- Job: house the cable connections at the rear of a robot's base, behind a removable lid.
- Datum: the base's vertical pad face and the centre of its raised step.
- The step is 155.6 wide, 115.6 high and 13 deep, with 8 mm corners. Each upright side has two M5 threads, 7 mm from the pad face and 46 above and below centre.
- The lid is 152 × 112 with a 1 mm gasket. Its six M4 screws stand 70 to each side, at heights −50, 0 and +50.
- What hangs on the lid must pass inward: a 116 × 38 circuit board, and round sockets up to Ø51. With a key switch and nuts they cover about 122 × 91.
- The box may stand out 70 mm from the pad.
- Drips and dust outside; condensation inside must escape.
- Yearly need: 200.

A shallow box at 200 a year suits folded sheet: no tool is needed beyond the press brake's own. I use 2 mm DC01, laser-cut as one blank with four bends of 2 mm inside radius, then painted.

- **Outside:** 160 × 120 × 48.5. The sides slip over the step with 0.2 mm of play and stop 0.5 short of the pad, so the side screws set the position.
- **Lid face:** a 126 × 92 window passes everything on the lid. The frame left round it is 17 mm wide at the sides and 14 at top and bottom. The bends round off the outer 4, so 13 and 10 are flat, just enough for a gasket of the lid's size.
- **Lid threads:** 2 mm sheet holds too little thread for M4, so six 5.4 mm holes take clinch nuts.
- **Water:** a 4 mm hole in the lower side drains the box. The folded corners stay open and are closed with sealant, as is the seam on the base.

The model, in CadQuery:

```python
"""Connector box. A folded tray; z = 0 is the outside of its floor, on which the lid lies, and its sides go down. On the robot z points away from the pad, whose face is at z = -49, and y points up. The sealant that shuts its corners and its seam on the base isn't drawn."""

import math

import cadquery as cq

CLINCH_NUTS = {3: (4.2, 6.3, 1.5), 4: (5.4, 7.9, 2)}
CLEARANCE = {3: 3.4, 4: 4.5, 5: 5.5, 6: 6.6, 8: 9, 10: 11, 12: 13.5}
BOX_W = 160
BOX_H = 120
BOX_FRONT = -182
BOX_REAR = -231
SHEET = 2
BOX_SCREW, BOX_SCREW_X, BOX_SCREW_PITCH, BOX_BEND, BOX_PLAY = 5, -189, 92, 2, 0.2
BOX_DRAIN_D, BOX_DRAIN_X = 4, -205
LID_WINDOW = (126, 92)
LID_SCREWS_AT = (140, 50)
LID_SCREW = 4

depth, bend = BOX_FRONT - BOX_REAR - 0.5, BOX_BEND + SHEET


def side(span, length):
    """The side at +x, with the bend that joins it to the floor."""
    x = span / 2 - bend
    diagonal = math.sqrt(0.5)
    fold = (
        cq.Workplane("XZ")
        .moveTo(x, 0)
        .threePointArc((x + bend * diagonal, -bend + bend * diagonal), (x + bend, -bend))
        .lineTo(x + BOX_BEND, -bend)
        .threePointArc((x + BOX_BEND * diagonal, -bend + BOX_BEND * diagonal), (x, -SHEET))
        .close()
        .extrude(length / 2 - bend, both=True)
    )
    wall = (
        cq.Workplane("XY", origin=(span / 2 - SHEET / 2, 0, -depth))
        .rect(SHEET, length - 2 * (SHEET + BOX_PLAY))
        .extrude(depth - bend)
    )
    return fold.union(wall)


box = cq.Workplane("XY").rect(BOX_W - 2 * bend, BOX_H - 2 * bend).extrude(-SHEET)
for turn, span, length in ((0, BOX_W, BOX_H), (90, BOX_H, BOX_W), (180, BOX_W, BOX_H), (270, BOX_H, BOX_W)):
    box = box.union(side(span, length).rotate((0, 0, 0), (0, 0, 1), turn))

window = cq.Workplane("XY").rect(*LID_WINDOW).extrude(-SHEET).edges("|Z").fillet(6)
lid_holes = (
    cq.Workplane("XY")
    .rarray(LID_SCREWS_AT[0], LID_SCREWS_AT[1], 2, 3)
    .circle(CLINCH_NUTS[LID_SCREW][0] / 2)
    .extrude(-SHEET)
)
screw_holes = (
    cq.Workplane("YZ", origin=(0, 0, BOX_REAR - BOX_SCREW_X))
    .rarray(BOX_SCREW_PITCH, 1, 2, 1)
    .circle(CLEARANCE[BOX_SCREW] / 2)
    .extrude(BOX_W / 2, both=True)
)
drain = (
    cq.Workplane("XZ", origin=(0, 0, BOX_REAR - BOX_DRAIN_X))
    .circle(BOX_DRAIN_D / 2)
    .extrude(BOX_H / 2)
)

result = box.cut(window).cut(lid_holes).cut(screw_holes).cut(drain)
```
